Four lifting screws push a robot's deck up; a plate at each end of the deck spreads their thrust to two welded rails. The deck warps a little in welding, so nothing may rely on exact positions. 300 a year.

Datum: middle of the plate's top face; x along the robot, y across.
- Rails: above the plate, 50.8 mm wide, centred at y = ±240.
- Thrust: up to 5.0 kN, a quarter of the lift drive's 20 kN peak, if the deck jams; at y = ±185, through 63 mm cushions. The 24 mm screw rises through the plate there.
- Beside each screw, two 8 mm shoulder screws at x = ±25.5 stop its carrier from turning.
- Guide posts: 25 mm, at y = ±98, each held by an M10 bolt from above. They may stand 2 mm off.
- A switch target hangs on two M4 screws at y = ±35.

Thrust and rails are 55 mm apart, so the plate works in bending: 5.0 kN x 55 mm = 275 N m. The weakest section runs through the screw hole and its two neighbours, where 38 mm of width is left. At 12.7 mm thick that gives 1,021 mm³ and 269 MPa, which is 34 MPa over S235's 235 MPa yield: in that steel a jam could bend the plate for good. So it is cut from S355, whose 355 MPa yield leaves about a quarter in hand at the same thickness. A proof load must confirm it.

The holes are wide on purpose. The 30 mm holes leave 3 mm round the screws, 11 mm holes leave 1.5 mm round the shoulder screws, and 14 mm holes let each M10 bolt sit up to 2 mm off. The posts are clamped where they stand, so the welded deck needs no machining.

The plate is 90 mm wide, more than the cushions, and 513.8 mm long, to reach under both rails. Laser cutting makes every opening but the two M4 holes, which are too small for it in this thickness; they are drilled 3.3 mm and tapped. It is coated with the deck.

The part in OpenSCAD (millimetres):

```openscad
// Lift plate. Lies on two cushions and is clamped to two posts, all through
// wide holes, so that nothing in the welded deck has to fit. z = 0 is the
// underside; the datum on the top face lies at z = 12.7

$fn = 96;

PAD = 12.7;  // S355; in S235 a jam could bend it for good
TUBE_W = 50.8;
TUBE_R = 4.5;
RAIL_Y = 240;
SCREW_Y = 185;
GUIDE_Y = 98;
LIFT_PLATE_W = 90;
SCREW_WAY = 30;
NUT_PCD = 51;
CARRIER_WAY = 11;
CARRIER_ANGLES = [0, 180];
POST_WAY = 14;
FLAG_SCREW_Y = 35;

module rounded_rectangle(w, l, r) {
    offset(r = r)
        square([w - 2 * r, l - 2 * r], center = true);
}

module around(pcd, angles) {
    for (a = angles)
        rotate(a)
            translate([pcd / 2, 0])
                children();
}

module both_ends(y) {
    for (s = [-1, 1])
        translate([0, s * y])
            children();
}

linear_extrude(height = PAD)
    difference() {
        rounded_rectangle(LIFT_PLATE_W, 2 * RAIL_Y + TUBE_W - 2 * TUBE_R - 8, 6);
        both_ends(SCREW_Y) {
            circle(d = SCREW_WAY);
            around(NUT_PCD, CARRIER_ANGLES)
                circle(d = CARRIER_WAY);
        }
        both_ends(GUIDE_Y)
            circle(d = POST_WAY);
        both_ends(FLAG_SCREW_Y)
            circle(d = 3.3);  // drilled, then tapped M4
    }
```
